An infrared distance sensor follows the wall on a floor robot's right side and needs a dust-tight pane in the bumper. From the robot's centre on the floor, with x to the right and y forward, the bumper's opening runs from y 86 to 101 and z 35 to 49, with its flanks parallel to x. The skirt there is round, 165 mm in outer radius at z 20, leans inward by 0.6° and is 2 mm thick. The sill has a notch in its middle, 4.4 mm wide and 0.4 mm deep. The sensor looks out at z 42. Expect light knocks and damp wiping, and 50,000 panes a year.

Infrared must pass while the sensor stays hidden, so the pane is PC in a black grade that lets infrared through; PC also stands the knocks.

The outer face follows the skirt's radius and lean, so the pane lies flush and catches nothing. Its flanks run parallel to x like the opening's, and it slides in from the side. It is 14.8 mm wide at the foot and narrows by 0.6° on each flank toward the top, which frees it from the mould and leaves a thin gap for adhesive: 0.1 mm a side at the foot and 0.25 mm at the top. With a foot exactly as wide as the opening, 15 mm, a pane moulded slightly large wouldn't slide in, and one that did would scrape its adhesive off there.

The height is 13.85 mm, 0.15 mm less than the opening. Thickness falls from 2 mm at the foot to 1.7 mm at the top, again for draft. I feed it at the middle of the lower edge: the gate's stub drops into the sill's notch, and the optical face stays clean.

The model, in build123d:

```python
"""Side window, drawn at the robot's nose from the centre on the floor; a quarter turn about z, clockwise from above, brings it to its place on the right."""

import math
from build123d import *

WALL, DRAFT = 2, 0.6
BODY_R = 165
SKIRT_Z = 20
SIDE_WINDOW_Y = (86, 101)
WINDOW_Z = (35, 49)
FOOT_PLAY = 0.1  # beside each flank at the foot, for adhesive and moulding scatter
KEEP = Mode.INTERSECT
TOOL = Mode.PRIVATE


def lean(height):
    """How far a drafted wall leans over that height."""
    return height * math.tan(math.radians(DRAFT))


def outline(*corners):
    """A polygon; a corner's third number is its radius."""
    turn = sum(a[0] * b[1] - b[0] * a[1] for a, b in zip(corners, corners[1:] + corners[:1]))
    with BuildSketch() as sketch:
        Polygon(*[c[:2] for c in (corners if turn > 0 else corners[::-1])], align=None)
        for x, y, r in [c for c in corners if len(c) > 2 and c[2]]:
            fillet(sketch.vertices().sort_by_distance((x, y, 0))[0], r)
    return sketch.sketch


def rect(x0, y0, x1, y1, r=0, grow=0):
    x0, x1, y0, y1 = min(x0, x1) - grow, max(x0, x1) + grow, min(y0, y1) - grow, max(y0, y1) + grow
    return outline((x0, y0, r), (x1, y0, r), (x1, y1, r), (x0, y1, r))


def pad(sketch, start, end, draft=DRAFT, mode=Mode.ADD, plane=Plane.XY):
    """Extrudes sketches from start to end along the plane's normal; the sides lean in by the draft on the way."""
    way, solids = Vector(0, 0, math.copysign(1, end - start)), []
    for face in [f for s in (sketch if isinstance(sketch, list) else [sketch]) for f in s.faces()]:
        solid = Solid.extrude(Pos(0, 0, start) * face, (0, 0, end - start))
        if draft:
            solid = solid.draft([f for f in solid.faces() if abs(f.normal_at().Z) < 0.5], Plane((0, 0, start), z_dir=way), draft)
        solids.append(plane * solid)
    return Part(solids) if mode == TOOL else add(solids, mode=mode)


def lathe(*corners, mode=Mode.ADD):
    """Revolves a polygon of (radius, height) about z."""
    solid = Solid.revolve(Plane.XZ * outline(*corners).face(), 360, Axis.Z)
    return solid if mode == TOOL else add(solid, mode=mode)


PANE_Z = (WINDOW_Z[0] + 0.15, WINDOW_Z[1])
SIDE_WINDOW_X = (-SIDE_WINDOW_Y[1], -SIDE_WINDOW_Y[0])
span = SIDE_WINDOW_X

low, high = (BODY_R - lean(z - SKIRT_Z) for z in PANE_Z)
with BuildPart() as pane:
    lathe((low - WALL, PANE_Z[0]), (low, PANE_Z[0]), (high, PANE_Z[1]), (high - 1.7, PANE_Z[1]))
    pad(rect(span[0] + FOOT_PLAY, 60, span[1] - FOOT_PLAY, 170), *PANE_Z, mode=KEEP)

result = pane.part
```
